Centre panel of a faceted robot hood: nose, front slope, roof, rear slope and tail. Side panels are welded to its edges.

Inner corners (half width, y rearward from the axle, z from the floor), mm: (90, -940, 244), (90, -940, 471), (190, -318, 687), (190, 100, 687), (384, 210, 471), (384, 210, 405).

- Controls with 22 mm threads, on the centre line: 355 and 622 up the front slope, 150 and 215 up the rear one.
- Roof, M5: a sensor plate, 72 square, at y -260; masts at (±71, -171), (±105, -107). A grommet for a 20 mm hole at y -188.
- Nose: a latch with a 36 mm wide bail stands out through it below z 350. Catch and buffer bracket share three M4 at z 377, x 0 and ±23.
- Tail: a work light on two M4, x ±84, z 446. A tow arm parks beneath the middle and needs finger room.
- Ribs behind carry leaning loads. Rain and knocks; 60 a year.

The five facets share parallel edges, so one strip can form them all with four bends. That saves four welds across the most visible faces and keeps rain out of the roof. I use stainless 304, 1.5 mm thick: it won't rust where a knock breaks the paint, and the ribs take the bending.

The blank is about 1,610 mm long and 768 mm wide at the tail. The bends have a 2 mm inside radius and turn through 71°, 19°, 63° and 27° from nose to tail.

Every opening is laser-cut in the flat. The controls get 22.3 mm holes. The nose has a notch 42 mm wide up to z 350, which leaves 3 mm on each side of the bail; its corners are rounded to 10 mm. In the tail, a shallow notch 130 mm wide and 10 mm high gives fingers room above the parked arm. A 9 mm hole behind the work light passes its lead.

The model, in CadQuery:

```python
"""Hood spine. Nose, front slope, roof, rear slope and tail in one strip."""

import math
import cadquery as cq

SIDES = (1, -1)  # left, right
LEFT = (1, 0, 0)
RIGHT = (-1, 0, 0)
AHEAD = (0, -1, 0)
ASTERN = (0, 1, 0)
CLEAR = {3: 3.4, 4: 4.5, 5: 5.5, 6: 6.6, 8: 9, 10: 11, 12: 13.5, 16: 17.5}
SKIN, SKIN_R = 1.5, 2
NOSE_X, NOSE_Y, CHIN_Z, WAIST_Z = 90, -940, 244, 471
SHOULDER_X, SHOULDER_Y = 384, -318
TAIL_Y, TAIL_Z = 210, 405
TAIL_NOTCH_W, TAIL_NOTCH_H = 130, 10  # leaves a finger room over the parked arm
ROOF_X, ROOF_REAR_Y, ROOF_Z = 190, 100, 687
NOTCH_W, NOTCH_TOP, NOTCH_R = 42, 350, 10
KEEPER_Z, REST_SCREW_X = 377, 23
STOP_UP_SLOPE, BUTTON_UP_SLOPE = 355, 622
STOP_UP_BACK, KEY_UP_BACK = 150, 215
PANEL_HOLE = 22.3
LIGHT_Z = 446
LIGHT_SCREW_X = 84
LIDAR_Y = -260
LIDAR_SCREW_PITCH = 72
GROMMET_Y = -188
GROMMET_HOLE = 20
MAST_ANGLE = 28
MAST_SCREWS = (112, 184)
MAST_SCREW_OUT = 21


def mast_point(along, out, side=1):
    """Along an upright from the lidar's axis and outward of it, in plan."""
    s, c = math.sin(math.radians(MAST_ANGLE)), math.cos(math.radians(MAST_ANGLE))
    return side * (along * s + out * c), LIDAR_Y + along * c - out * s


NOSE = cq.Plane((0, NOSE_Y, 0), LEFT, AHEAD)
SLOPE = cq.Plane((0, NOSE_Y, WAIST_Z), LEFT, (0, WAIST_Z - ROOF_Z, SHOULDER_Y - NOSE_Y))
ROOF = cq.Plane((0, 0, ROOF_Z))
BACK = cq.Plane((0, TAIL_Y, WAIST_Z), RIGHT, (0, ROOF_Z - WAIST_Z, TAIL_Y - ROOF_REAR_Y))
LIGHT_PLACE = cq.Plane((0, TAIL_Y + SKIN, LIGHT_Z), RIGHT, ASTERN)
FOOT_SCREWS = [mast_point(along, MAST_SCREW_OUT, side) for side in SIDES for along in MAST_SCREWS]
LIDAR_SCREWS = [(x * LIDAR_SCREW_PITCH / 2, y * LIDAR_SCREW_PITCH / 2) for x in SIDES for y in SIDES]


def holes(plane, points, d, depth=5):
    """Cutters that reach depth to both sides of the plane."""
    return cq.Workplane(plane).pushPoints(points).circle(d / 2).extrude(depth, both=True)


def folded(stations, t, r):
    """A symmetric strip folded across at its stations (half width, y, z), with the thickness and the bends' centres on opposite sides."""
    legs = list(zip(stations, stations[1:]))
    headings = [math.atan2(b[2] - a[2], b[1] - a[1]) for a, b in legs]
    bends = [h - k for h, k in zip(headings, headings[1:])]
    setbacks = [0, *[r * math.tan(bend / 2) for bend in bends], 0]
    parts, widths, ends = [], [], []
    for i, ((wa, ya, za), (wb, yb, zb)) in enumerate(legs):
        length = math.hypot(yb - ya, zb - za)
        low, high = setbacks[i], length - setbacks[i + 1]
        w_low, w_high = (wa + (wb - wa) * s / length for s in (low, high))
        plane = cq.Plane((0, ya, za), LEFT, (0, -math.sin(headings[i]), math.cos(headings[i])))
        parts.append(cq.Workplane(plane).polyline([(-w_low, low), (w_low, low), (w_high, high), (-w_high, high)]).close().extrude(t))
        widths.append((w_low, w_high))
        ends.append(plane.toWorldCoords((0, high)))
    for i, bend in enumerate(bends):
        half = min(widths[i][1], widths[i + 1][0])
        plane = cq.Plane(ends[i], LEFT, (0, -math.cos(headings[i]), -math.sin(headings[i])))
        parts.append(cq.Workplane(plane).moveTo(0, t / 2).rect(2 * half, t).revolve(math.degrees(bend), (0, -r), (-1, -r)))
    sheet = parts[0]
    for part in parts[1:]:
        sheet = sheet.union(part)
    return sheet


stations = [(NOSE_X, NOSE_Y, CHIN_Z), (NOSE_X, NOSE_Y, WAIST_Z), (ROOF_X, SHOULDER_Y, ROOF_Z), (ROOF_X, ROOF_REAR_Y, ROOF_Z), (SHOULDER_X, TAIL_Y, WAIST_Z),
            (SHOULDER_X, TAIL_Y, TAIL_Z)]
spine = folded(stations, SKIN, SKIN_R)

# for the latch
half = NOTCH_W / 2
notch = (
    cq.Workplane("XZ", origin=(0, NOSE_Y + 2 * SKIN, 0))
    .polyline([(-2 * half, CHIN_Z - 5), (2 * half, CHIN_Z - 5), (2 * half, CHIN_Z), (half, CHIN_Z), (half, NOTCH_TOP), (-half, NOTCH_TOP), (-half, CHIN_Z),
               (-2 * half, CHIN_Z)])
    .close()
    .extrude(4 * SKIN)
    .edges("|Y")
    .filter(lambda e: abs(abs(e.Center().x) - half) < 0.01)
    .fillet(NOTCH_R)
)
tail_notch = cq.Workplane("XZ", origin=(0, TAIL_Y, TAIL_Z)).slot2D(TAIL_NOTCH_W, 2 * TAIL_NOTCH_H).extrude(2 * SKIN, both=True)

result = (
    spine.cut(notch)
    .cut(tail_notch)
    .cut(holes(NOSE, [(x, KEEPER_Z) for x in (-REST_SCREW_X, 0, REST_SCREW_X)], CLEAR[4]))
    .cut(holes(SLOPE, [(0, STOP_UP_SLOPE), (0, BUTTON_UP_SLOPE)], PANEL_HOLE))
    .cut(holes(BACK, [(0, STOP_UP_BACK), (0, KEY_UP_BACK)], PANEL_HOLE))
    .cut(holes(ROOF, [*FOOT_SCREWS, *[(x, LIDAR_Y + y) for x, y in LIDAR_SCREWS]], CLEAR[5]))
    .cut(holes(ROOF, [(0, GROMMET_Y)], GROMMET_HOLE))
    .cut(holes(LIGHT_PLACE, [(side * LIGHT_SCREW_X, 0) for side in SIDES], CLEAR[4]))
    .cut(holes(LIGHT_PLACE, [(0, 0)], 9))
)
```
